- Job: holds the two bearings on which a guide robot's body turns about a vertical axis.
- Datum: the housing's top face, z = 0, on the turning axis.
- Bearings: two 6805 (25 x 37 x 7) with a 13 mm spacer between their outer rings, a stack 27 high that starts at z = 0.
- Above: a 2 mm steel plate lies on the top face. It has a Ø34 hole and four Ø4.5 holes on a Ø47 circle, at 45° to the axes. Screws come from above.
- Below: a Ø28.5 ring turns with the shaft from z = -27 to -30; under it turns a Ø42 washer.
- Room: a stop buffer sweeps past at a radius of 30, near the top face.
- Load: 675 N sideways on the upper bearing and 625 N the opposite way on the lower.
- Indoors; 50 a year.

The two bearings resist a tilting load as a pair, so their seats must be in line. I make them one seat, 37 H7 and 27 deep, turned in the same chucking as the top face. The stack ends flush with that face, where the plate's smaller hole keeps it in. At the bottom a lip 2 mm thick closes the bore to Ø34: it holds the lower outer ring and lets the Ø28.5 ring turn freely. The housing ends at z = -29, 1 mm above the washer.

Aluminium 6061 is stiff enough with 2 mm of wall round the seat. The screws need more, so the top 8 mm widen to a Ø56 flange, 2 mm inside the buffer's path. Tapped through, it gives each M4 8 mm of thread. The load tilts the housing with about 12 N m, roughly 190 N on each of two screws.

The model, in FreeCAD:

```python
"""Bearing housing."""

import math
import FreeCAD as App
import Part
from FreeCAD import Vector

BEARING_D, BEARING_W, BEARING_PITCH, RETAIN_D = 37, 7, 20, 34  # 6805
HOUSING_D, HOUSING_PCD, HOUSING_LIP = 56, 47, 2


def sin(angle):
    return math.sin(math.radians(angle))


def cos(angle):
    return math.cos(math.radians(angle))


def ring_of(diameter, count=4, start=45):
    return [(diameter / 2 * cos(start + k * 360 / count), diameter / 2 * sin(start + k * 360 / count)) for k in range(count)]


def profile(*points):
    """A polygon; a third number at a point chamfers that corner."""
    corners = [Vector(p[0], 0, p[1]) for p in points]
    outline = []
    for i, p in enumerate(points):
        corner = corners[i]
        if len(p) > 2:
            for neighbour in (corners[i - 1], corners[(i + 1) % len(corners)]):
                outline.append(corner + (neighbour - corner).normalize() * p[2])
        else:
            outline.append(corner)
    return Part.Face(Part.makePolygon(outline + outline[:1]))


def holes(diameter, places, depth=12):
    """Holes through a thin wall: along z of each place, half the depth to either side."""
    return [Part.makeCylinder(diameter / 2, depth, Vector(x, y, -depth / 2)) for x, y in places]


seat, length = BEARING_D / 2, BEARING_PITCH + BEARING_W
end = -length - HOUSING_LIP
# one seat, 37 H7, for both 6805 bearings
piece = profile((seat, 0, 0.5), (HOUSING_D / 2, 0, 0.5), (HOUSING_D / 2, -8, 0.5), (20.5, -8), (20.5, end, 0.5), (RETAIN_D / 2, end), (RETAIN_D / 2, -length), (seat, -length)).revolve(Vector(0, 0, 0), Vector(0, 0, 1), 360)
piece = piece.cut(holes(4, ring_of(HOUSING_PCD), 2 * 9))

result = piece
Part.show(result)
```
